Three brass wire terminals in a 690 V panel plug need a rear insulator that locates them and takes their loads. The datum is the rear rim of the front insulator, a flat ring from 26.2 to 31.8 mm in diameter round an open room with side flats 23.8 mm apart. Each terminal head is 6 x 10 x 13.5 mm with round edges, starts 1.4 mm in front of the datum, and reaches 7.3 mm from its pin axis toward its screw, but only 3.8 mm over its front 5 mm. The axes lie at x 0, z 2.1 (screw up) and x ±3.8, z -3.9 (screws down). Front sleeves, 5.9 mm in diameter and 13 mm long, reach the heads. The M4 x 6 screws sit 6.8 mm behind the datum, take 1 Nm from a 2 mm key, back out until 8.85 mm from the pin axis, and must not fall out. Wires up to 3.9 mm across enter from behind, into 4.1 mm bores that lie 0.8 mm off the pin axes toward the screws, and pull 80 N each. Creepage between poles is 10 mm or more; no 12 mm finger may touch metal. All must pass a 32 mm bore. Yearly need: 50,000, in V-0 plastic.

Flame-retardant polycarbonate is injection moulded and welded ultrasonically to the rim, so 240 N of wire pull needs no fasteners. The weld ridge is 71 mm long and 0.5 mm wide: 6.8 MPa on average.

The pockets open forward, along the mould's pull, so each terminal slides in with its screw fitted. They follow the heads with 0.1 to 0.25 mm of play a side, as the draft narrows them; their flat sides take the screw torque, and 1 mm of wall remains between L and N. Troughs reach 5.6 mm forward round the sleeves, which makes the surface path between poles 11.2 mm at this joint. The fin between L and N ends 1 mm short of the room's wall, but the heads' low front ends keep the way under it at 4.7 + 3.1 + 4.7 = 12.5 mm or more. Their crowns start 3.6 mm behind the datum, so the way through the unwelded seam under the lid is at least 4.2 + 3.1 + 4.2 = 11.5 mm.

A tower stands over each screw, formed by slides. Its floor has a 2.8 mm hole, which passes the key and stops the 4 mm screw. The 5.6 mm tower bores and 5.9 mm wire funnels keep fingers out. Each funnel narrows to 4.4 mm, which guides loose strands into the terminal.

A plate with 0.1 mm play centres the piece in the room. The outline stays within 30.4 mm.

The model, in CadQuery:

```python
"""Carrier, the rear insulator.

The y axis runs rearward from the insert's mating face; the datum, the front insulator's rim, is at y 31.4.
"""

import cadquery as cq

LENGTH = 48.4
DRAFT, PLAY, EDGE_R = 0.6, 0.1, 0.3
PE_Z, LN_X, LN_Z = 2.1, 3.8, -3.9
SEAT_R = 15.9
RIM_BACK = 31.4
ROOM_R = 13.1
ROOM_FLAT = 11.9
CORE_X = 6.4
CORE_Z = 1.3
CORE_D = 3.9
HEAD_Y = 30
HEAD_LENGTH = 13.5
HEAD_W = 6
BACK_Z, WIRE_Z, CROWN_Z = -2.7, 0.8, 7.3  # from the pin's axis toward the screw
WIRE_D = 4.1
THREAD_D = 4
SCREW_LENGTH = 6
CARRIER_R = 15.2
BLOCK_X, SHOULDER_X, BLOCK_TOP, BLOCK_CORNER = 10.9, 8.5, 4.5, 2
RIDGE_W, RIDGE_TOP, RIDGE_CORNER = 9.8, 7.9, 0.6
KEEL_X, KEEL_BOTTOM, KEEL_FLUTE = 7.7, 9.5, 1.3
HOOD_BACK, HOOD_R = 44.8, 1.2
TOWER_Y, TOWER_D, TOWER_BORE = 38.2, 7.9, 5.6  # a wall of 1 at the mouth
KEYHOLE_D, KEYHOLE_CONE, ROOF_T, ROOF_R = 2.8, 0.6, 1.2, 0.6  # the keyhole passes the key, but not the screw
EAR_X, EAR_H, EAR_Y, EAR_BACK, EAR_WEB = 12.6, 9.8, 41, 43.4, 2.6
STRUT_H, STRUT_FOOT = 4.4, 14
LID_T, LID_EDGE_T, PLATE_T = 1.35, 1.2, 1.5
WELD_R, WELD_W, WELD_H, WELD_ARC = 14, 0.5, 0.4, 290  # energy director of the ultrasonic weld, as moulded
SHROUD_Y, SHROUD_WALL, FIN_Z, POCKET_PLAY, END_PLAY = 24.4, 1.35, -12.1, 0.3, 0.15  # 11 of creepage for 690 V
FUNNEL_D, FUNNEL_CONE, THROAT_D, THROAT_LENGTH = 5.9, 1.5, 4.4, 0.7
POLES = [
    cq.Location((0, 0, PE_Z)),
    cq.Location((-LN_X, 0, LN_Z), (0, 180, 0)),
    cq.Location((LN_X, 0, LN_Z), (0, 180, 0)),
]  # PE, L, N
CORES = [(-CORE_X, CORE_Z), (CORE_X, CORE_Z)]
POCKET_END = HEAD_Y + HEAD_LENGTH + END_PLAY
FLOOR_Z = WIRE_Z - WIRE_D / 2
OPEN_Z = FLOOR_Z + WIRE_D + SCREW_LENGTH  # the screw's top when the wire bore is clear
FAR = 40


def forward(y):
    """The plane across the axis at y that looks toward the mating face."""
    return cq.Workplane("XZ", origin=(0, y, 0))


def rearward(y):
    """The plane across the axis at y that looks toward the wires."""
    return cq.Workplane(cq.Plane(origin=(0, y, 0), xDir=(-1, 0, 0), normal=(0, 1, 0)))


def at_poles(part):
    """A copy of the part on each pole's axis, with z toward its screw."""
    return cq.Workplane().newObject([part.val().moved(pole) for pole in POLES])


def head_outline(y, grow=0):
    """A terminal head: a flat with round edges, whose thick crown takes the thread."""
    return (
        rearward(y)
        .center(0, (BACK_Z + CROWN_Z) / 2)
        .slot2D(CROWN_Z - BACK_Z + 2 * grow, HEAD_W + 2 * grow, 90)
    )


def ridge_outline(y, width, top, corner):
    """A ridge that rises from the axis, with drafted sides and round top corners."""
    outline = (
        cq.Sketch()
        .push([(0, top / 2)])
        .trapezoid(width, top, 90 - DRAFT)
        .reset()
        .vertices(">Y")
        .fillet(corner)
    )
    return rearward(y).placeSketch(outline)


def pocket():
    """A head's pocket, and the channel along which its screw slides in under the tower."""
    channel = THREAD_D + 2 * POCKET_PLAY
    top = OPEN_Z + POCKET_PLAY
    depth = POCKET_END - SHROUD_Y
    outline = cq.Sketch().push([(0, top / 2)]).rect(channel, top).reset().vertices().fillet(ROOF_R)
    return (
        rearward(SHROUD_Y)
        .placeSketch(outline)
        .extrude(depth, taper=DRAFT)
        .intersect(cq.Workplane("XY").slot2D(2 * TOWER_Y + channel, channel, 90).extrude(FAR))
        .union(head_outline(SHROUD_Y, POCKET_PLAY).extrude(depth, taper=DRAFT))
    )


# Terminal block, with a ridge over PE and a keel under L and N
block = (
    cq.Sketch()
    .polygon([(KEEL_X, -KEEL_BOTTOM), (BLOCK_X, 0), (SHOULDER_X, BLOCK_TOP),
              (-SHOULDER_X, BLOCK_TOP), (-BLOCK_X, 0), (-KEEL_X, -KEEL_BOTTOM), (KEEL_X, -KEEL_BOTTOM)])
    .vertices(">Y or <Y")
    .fillet(BLOCK_CORNER)
)
carrier = (
    rearward(RIM_BACK)
    .placeSketch(block)
    .extrude(LENGTH - RIM_BACK)
    .union(ridge_outline(RIM_BACK, RIDGE_W, RIDGE_TOP, RIDGE_CORNER).extrude(LENGTH - RIM_BACK))
    .cut(rearward(RIM_BACK).center(0, -KEEL_BOTTOM).circle(KEEL_FLUTE).extrude(LENGTH - RIM_BACK))
)

# Hoods over the terminals' crowns and screw channels
hood = (
    head_outline(RIM_BACK, SHROUD_WALL)
    .extrude(HOOD_BACK - RIM_BACK, taper=DRAFT)
    .faces(">Y")
    .edges()
    .fillet(HOOD_R)
    .union(
        ridge_outline(RIM_BACK, THREAD_D + 2 * (SHROUD_WALL + PLAY), OPEN_Z + SHROUD_WALL, HOOD_R)
        .extrude(TOWER_Y - RIM_BACK)
    )
)
carrier = carrier.union(at_poles(hood))

# Screw towers
tower = cq.Workplane("XY", origin=(0, TOWER_Y, WIRE_Z)).circle(TOWER_D / 2).extrude(CARRIER_R, taper=DRAFT)
carrier = carrier.union(at_poles(tower))
bridge = TOWER_Y + TOWER_D / 4 - RIM_BACK
carrier = carrier.union(
    cq.Workplane(cq.Plane(origin=(0, RIM_BACK, LN_Z), xDir=(1, 0, 0), normal=(0, 0, -1)))
    .center(0, -bridge / 2)
    .rect(2 * LN_X, bridge)
    .extrude(CARRIER_R, taper=DRAFT)
)

# Ears on slanted webs, each braced by a strut
reach = CARRIER_R - CORE_X
ears = (
    cq.Workplane("XY")
    .polyline([(CORE_X, EAR_Y - reach), (CARRIER_R, EAR_Y), (FAR, EAR_Y), (FAR, EAR_BACK), (EAR_X, EAR_BACK),
               (EAR_X, EAR_Y + EAR_WEB - CARRIER_R + EAR_X), (CORE_X, EAR_Y + EAR_WEB - reach)])
    .close()
    .extrude(EAR_H / 2, taper=DRAFT)
    .mirror("XY", union=True)
    .mirror("YZ", union=True)
)
struts = (
    cq.Workplane("XY")
    .polyline([(EAR_X, RIM_BACK + PLAY), (STRUT_FOOT, RIM_BACK + PLAY), (CARRIER_R + EDGE_R, EAR_Y + EDGE_R),
               (EAR_X, EAR_Y - EDGE_R)])
    .close()
    .extrude(STRUT_H / 2, taper=DRAFT)
    .mirror("XY", union=True)
    .mirror("YZ", union=True)
)
carrier = carrier.union(ears).union(struts)

# Lid that seats on the body's rim, and the plate that centres it
lid = (
    cq.Workplane("YZ", origin=(0, RIM_BACK, 0))
    .polyline([(0, -SEAT_R), (LID_EDGE_T, -SEAT_R), (LID_T, 0), (LID_EDGE_T, SEAT_R), (0, SEAT_R)])
    .close()
    .extrude(SEAT_R, both=True)
)
carrier = carrier.union(lid).intersect(forward(LENGTH).circle(CARRIER_R).extrude(LENGTH))
plate = (
    forward(RIM_BACK)
    .circle(ROOM_R - PLAY)
    .extrude(PLATE_T, taper=DRAFT)
    .intersect(forward(RIM_BACK).rect(2 * (ROOM_FLAT - PLAY), FAR).extrude(PLATE_T, taper=DRAFT))
    .faces("<Y")
    .edges()
    .chamfer(EDGE_R)
)
carrier = carrier.union(plate)

# Energy director, which melts into the rim; it stops where the lower towers keep the horn off
director = (
    cq.Workplane("XY")
    .polyline([(WELD_R - WELD_W / 2, RIM_BACK), (WELD_R, RIM_BACK - WELD_H), (WELD_R + WELD_W / 2, RIM_BACK)])
    .close()
    .revolve(WELD_ARC, (0, 0, 0), (0, 1, 0))
    .rotate((0, 0, 0), (0, 1, 0), -90 - WELD_ARC / 2)
)
carrier = carrier.union(director)

# Troughs that lap the body's sleeves, and a fin between L and N
lap = RIM_BACK - PLATE_T - SHROUD_Y
trough_x = HEAD_W / 2 + SHROUD_WALL
trough = (
    forward(RIM_BACK - PLATE_T)
    .moveTo(trough_x, CROWN_Z - HEAD_W / 2)
    .lineTo(-trough_x, CROWN_Z - HEAD_W / 2)
    .lineTo(-trough_x, BACK_Z + HEAD_W / 2)
    .threePointArc((0, BACK_Z - SHROUD_WALL), (trough_x, BACK_Z + HEAD_W / 2))
    .close()
    .extrude(lap, taper=DRAFT)
)
fin = (
    forward(RIM_BACK - PLATE_T)
    .polyline([(0, PE_Z), (-LN_X, LN_Z), (-LN_X, FIN_Z), (LN_X, FIN_Z), (LN_X, LN_Z)])
    .close()
    .extrude(lap, taper=DRAFT)
)
carrier = carrier.union(at_poles(trough)).union(fin)

# Terminal pockets, coring, tower bores with their keyholes, and wire funnels
coring = forward(LENGTH).pushPoints(CORES).circle(CORE_D / 2).extrude(LENGTH - RIM_BACK - PLAY, taper=DRAFT)
roof, mouth = OPEN_Z + ROOF_T - WIRE_Z, CARRIER_R - PE_Z - WIRE_Z
bore = (
    cq.Workplane("XZ", origin=(0, TOWER_Y, WIRE_Z))
    .polyline([(0, 0), (KEYHOLE_D / 2, 0), (KEYHOLE_D / 2, roof), (TOWER_BORE / 2 - PLAY, roof + KEYHOLE_CONE),
               (TOWER_BORE / 2, mouth + PLAY), (0, mouth + PLAY)])
    .close()
    .revolve(360, (0, 0, 0), (0, 1, 0))
)
funnel = (
    cq.Workplane("XY", origin=(0, POCKET_END, WIRE_Z))
    .polyline([(0, 0), (THROAT_D / 2, 0), (THROAT_D / 2, THROAT_LENGTH), (FUNNEL_D / 2 - PLAY, FUNNEL_CONE),
               (FUNNEL_D / 2, LENGTH - POCKET_END), (0, LENGTH - POCKET_END)])
    .close()
    .revolve(360, (0, 0, 0), (0, 1, 0))
)
carrier = carrier.cut(at_poles(pocket())).cut(coring).cut(at_poles(bore)).cut(at_poles(funnel))

result = carrier
```
